- Carries the screw and worm of an electric push rod. Datum: the point on the screw's axis abreast of the upright worm axis, 23 mm to one side.
- Front: an O-ringed tube flange, 41 diameter, lies 11 to 21.5 ahead; an M44 x 1.5 ring clamps it, up to 29.
- Middle: a 36.2 wheel with its clutch, 8.5 ahead to 10.7 behind.
- Rear: a 30 mm bearing and shim seat 22.15 behind; an M24 x 1.5 stud enters 9 deep from a face 32 behind.
- Worm: 17.5 at its collar; bush 12 x 10, top 13 below; bearing 28 x 7, base 19.5 above.
- Top, 29 above: a motor plate's 33 hub, three M4 screws at 21 radius (60, 180, 300° from the screw's side), and a cover gasket 53 across.
- Thrust 4 kN both ways, 7.2 kN at overload; worm 390 N.
- Grease inside, splash outside; 5,000 a year.

Two crossed axes in one closed body, 5,000 times a year, suit a die casting in A380. Only the seats, threads and joint faces are then machined. The barrel is bored and threaded in one chucking, so the rear bearing and the front flange share an axis.

The barrel is 50 across, which leaves 3 mm outside the M44 thread. Behind that thread the bore drops to 41 through a cone, so the flange's O-ring passes the thread and is then squeezed gently. The rear shoulder, 25 to 30 in diameter, takes push: 7,200 N / 216 mm² = 33 N/mm².

The neck is 53 across with 1° of draft. Cores from above and below, drafted 2°, leave walls 3 mm thick at their mouths, a tube round the worm and ribs for the three screws. A groove in the rear face cores out the metal round the bearing.

The weak spot is about 0.8 mm of metal between the worm's room and the flange's seat.

CAD program (CadQuery, mm):

```python
"""Housing."""

from math import cos, radians, sin, tan
import cadquery as cq

AXIS_HEIGHT = 30
CENTRES = 23
BARREL_D, BARREL_FRONT, BARREL_REAR, REAR_FACE_W, BARREL_CHAMFER = 50, 29, -32, 29, 0.5
NECK_D, NECK_TOP_Z, NECK_WALL, NECK_BLEND_R, DRAFT, CORE_DRAFT = 53, 29, 3, 1, 1, 2
GEAR_ROOM_D, WORM_ROOM_D, WORM_TUBE_D, WORM_FOOT_D, SCREW_RIB_W = 38, 20, 33.5, 27, 8
BUSH_OD = 12
BUSH_L = 10
BUSH_TOP_Z = -13
PLATE_SCREW_R, PLATE_SCREW_ANGLES, PLATE_TAP_DEPTH, PLATE_DRILL_DEPTH = 21, (60, 180, 300), 7.1, 8.3
RING_THREAD = 44
RING_L = 7.5
LUG_THREAD = 24
COARSE_PITCH = 1.5
WHEEL_W = 8.7
WORM_BEARING_OD = 28
WORM_BEARING_Z = 19.5
WORM_SHOULDER_D = 24.5
PRESSURE_T = 2.5
WASHER_T = 2
LINING_T = 1
BOND_T = 0.1
SPRINGS = 3
SPRING_T = 0.8
SPRING_CONE = 0.3
FLANGE_AT = WHEEL_W / 2 + BOND_T + LINING_T
PRESSURE_AT = -FLANGE_AT - PRESSURE_T
HUB_AT = PRESSURE_AT - SPRINGS * SPRING_T - SPRING_CONE
BEARING_OD = 30
BEARING_W = 9
OUTER_SHOULDER_D = 25
SHIM_T = 0.5
REAR_BEARING_AT = HUB_AT - WASHER_T - BEARING_W
SEAT_AT = REAR_BEARING_AT - SHIM_T  # a shim, picked at assembly, sets the end play to 0.02 to 0.1
SOCKET_AT = 11
SOCKET_D = 41
RING_AT = BARREL_FRONT - RING_L
PLATE_SCREWS = [(PLATE_SCREW_R * cos(radians(a)), PLATE_SCREW_R * sin(radians(a))) for a in PLATE_SCREW_ANGLES]


def half(plane, *points):
    """A half section through (diameter, z) points, to be revolved."""
    return cq.Workplane(plane).polyline([(d / 2, z) for d, z in points]).close()


def band(plane, d0, d1, z0, z1):
    """The half section of a plain ring or groove."""
    return half(plane, (d0, z0), (d1, z0), (d1, z1), (d0, z1))


def taper(length, angle):
    """What a diameter loses over a drafted length."""
    return 2 * length * tan(radians(angle))


ALONG = cq.Plane((0, 0, 0), (1, 0, 0), (0, 0, -1))  # half sections about the screw's axis, by stations
NECK = cq.Plane.named("XZ", (-CENTRES, 0, 0))
HOUSING_BORE = [(RING_THREAD + 0.6, BARREL_FRONT), (RING_THREAD, BARREL_FRONT - 0.3), (RING_THREAD, RING_AT - 2), (RING_THREAD - 1.08 * COARSE_PITCH, RING_AT - 2),
                (SOCKET_D, RING_AT - 4), (SOCKET_D, SOCKET_AT)]  # the socket's O-ring passes clear of the thread, into a cone
RING_RELIEF = (RING_THREAD + 0.2, RING_AT - 2, RING_AT + 0.5)
GEAR_ROOM = [(GEAR_ROOM_D, SOCKET_AT), (GEAR_ROOM_D - taper(SOCKET_AT - HUB_AT + 1, 1.5), HUB_AT - 1)]
BEARING_SEAT = [(BEARING_OD + 1, HUB_AT - 1), (BEARING_OD, HUB_AT - 1.5), (BEARING_OD, SEAT_AT), (OUTER_SHOULDER_D, SEAT_AT),
                (LUG_THREAD, SEAT_AT - 0.5), (LUG_THREAD, BARREL_REAR)]


def barrel_plan():
    """The barrel seen from above: its rear corners are bevelled toward the lug."""
    w, r = REAR_FACE_W / 2, BARREL_D / 2 + 1
    corners = [(r, -BARREL_FRONT - 1), (r, -BARREL_REAR - r + w), (w, -BARREL_REAR)]
    return cq.Workplane("XY", origin=(0, 0, -BARREL_D)).polyline(corners + [(-x, y) for x, y in reversed(corners)]).close()


def housing_casting(stock=0.0):
    """The housing as it leaves the die, without the cores of barrel and worm; stock lies on the front face and the neck's top."""
    top, wall_d = NECK_TOP_Z + stock, NECK_D - taper(NECK_TOP_Z, DRAFT) - 2 * NECK_WALL
    lean = taper(NECK_TOP_Z, CORE_DRAFT)
    barrel = (
        half(ALONG, (0, BARREL_FRONT + stock), (BARREL_D, BARREL_FRONT + stock), (BARREL_D, BARREL_REAR), (0, BARREL_REAR))
        .revolve(360, (0, 0, 0), (0, -1, 0))
        .faces(">Y").edges().fillet(1)
        .intersect(barrel_plan().extrude(2 * BARREL_D))
    )
    neck = (
        half(NECK, (0, -AXIS_HEIGHT), (NECK_D - taper(AXIS_HEIGHT, DRAFT), -AXIS_HEIGHT), (NECK_D, 0), (NECK_D - taper(top, DRAFT), top), (0, top))
        .revolve()
        .faces("<Z").edges().fillet(1)
    )

    # from above and below to a web at the parting
    ribs = [cq.Location((0, 0, 0), (0, 0, 1), 180 - a) * cq.Location((PLATE_SCREW_R, 0, 0)) for a in PLATE_SCREW_ANGLES]
    pockets = (
        cq.Sketch()
        .circle(wall_d / 2)
        .circle(WORM_TUBE_D / 2, mode="s")
        .push(ribs)
        .rect(2 * SCREW_RIB_W, SCREW_RIB_W, mode="s")
        .reset()
        .vertices()
        .fillet(2)
    )
    upper = (
        cq.Workplane(cq.Plane((-CENTRES, 0, NECK_TOP_Z + 1), (-1, 0, 0), (0, 0, -1)))  # looking down, x away from the barrel
        .placeSketch(pockets)
        .extrude(NECK_TOP_Z - 0.5, taper=CORE_DRAFT)
    )
    lower = half(
        NECK, (BUSH_OD + 7, -AXIS_HEIGHT), (wall_d, -AXIS_HEIGHT), (wall_d - lean, -2.5), (wall_d - lean - 2, -1.5), (WORM_FOOT_D + 2, -1.5), (WORM_FOOT_D, -2.5),
        (WORM_FOOT_D - 1, BUSH_TOP_Z - 1), (BUSH_OD + 8, BUSH_TOP_Z - 4)
    ).revolve()
    cores = upper.union(lower).cut(barrel)

    return (
        neck.union(barrel)
        .edges("%BSPLINE").filter(lambda e: abs(e.Center().y) <= NECK_D / 2)
        .fillet(NECK_BLEND_R)
        .cut(cores)
        .cut(rib_core())
        .cut(rear_groove())
    )


def rib_core():
    """Hollows the one deep rib from below."""
    return cq.Workplane(obj=cq.Solid.makeCone(2.8, 2, WORM_BEARING_Z, cq.Vector(-CENTRES - WORM_TUBE_D / 2 - 1, 0, -2)))


def rear_groove():
    """Cores out the metal round the rear bearing."""
    floor, inner, outer = HUB_AT - 5, BEARING_OD + 4, BARREL_D - 2 * NECK_WALL
    lean = taper(floor - BARREL_REAR, CORE_DRAFT)
    return half(ALONG, (inner, BARREL_REAR), (outer, BARREL_REAR), (outer - lean, floor - 1), (outer - lean - 2, floor),
                (inner + lean + 2, floor), (inner + lean, floor - 1)).revolve()


def worm_room():
    """The cored room for the worm, its bearing and its bush."""
    floor, seat, mouth = BUSH_TOP_Z - BUSH_L - 2, WORM_BEARING_Z + 0.5, NECK_TOP_Z + 1
    return half(NECK, (0, mouth), (WORM_BEARING_OD - 0.5, mouth), (WORM_BEARING_OD - 1.2, seat), (WORM_SHOULDER_D + 0.1, seat), (WORM_ROOM_D, 0),
                (WORM_ROOM_D - 3, BUSH_TOP_Z), (BUSH_OD - 0.4, BUSH_TOP_Z), (BUSH_OD - 1.2, floor), (0, floor)).revolve()


bore = half(ALONG, (0, BARREL_FRONT), *HOUSING_BORE, *GEAR_ROOM, *BEARING_SEAT, (0, BARREL_REAR)).revolve()
ring_relief = band(ALONG, RING_THREAD - 2, *RING_RELIEF).revolve()
worm_bearing_seat = (
    cq.Workplane("XY", origin=(-CENTRES, 0, WORM_BEARING_Z))
    .circle(WORM_BEARING_OD / 2)
    .extrude(NECK_TOP_Z - WORM_BEARING_Z)
)
bush_seat = cq.Workplane("XY", origin=(-CENTRES, 0, BUSH_TOP_Z - BUSH_L)).circle(BUSH_OD / 2).extrude(BUSH_L)

housing = (
    housing_casting()
    .cut(worm_room())
    .faces("<Y").edges().chamfer(BARREL_CHAMFER)
    .cut(bore)
    .cut(ring_relief)
    .cut(worm_bearing_seat)
    .cut(bush_seat)
    .copyWorkplane(cq.Workplane("XY", origin=(-CENTRES, 0, NECK_TOP_Z)))
    .pushPoints(PLATE_SCREWS)
    .hole(2 * 2, PLATE_TAP_DEPTH)
    .pushPoints(PLATE_SCREWS)
    .hole(2 * 1.65, PLATE_DRILL_DEPTH)
)

result = housing
```
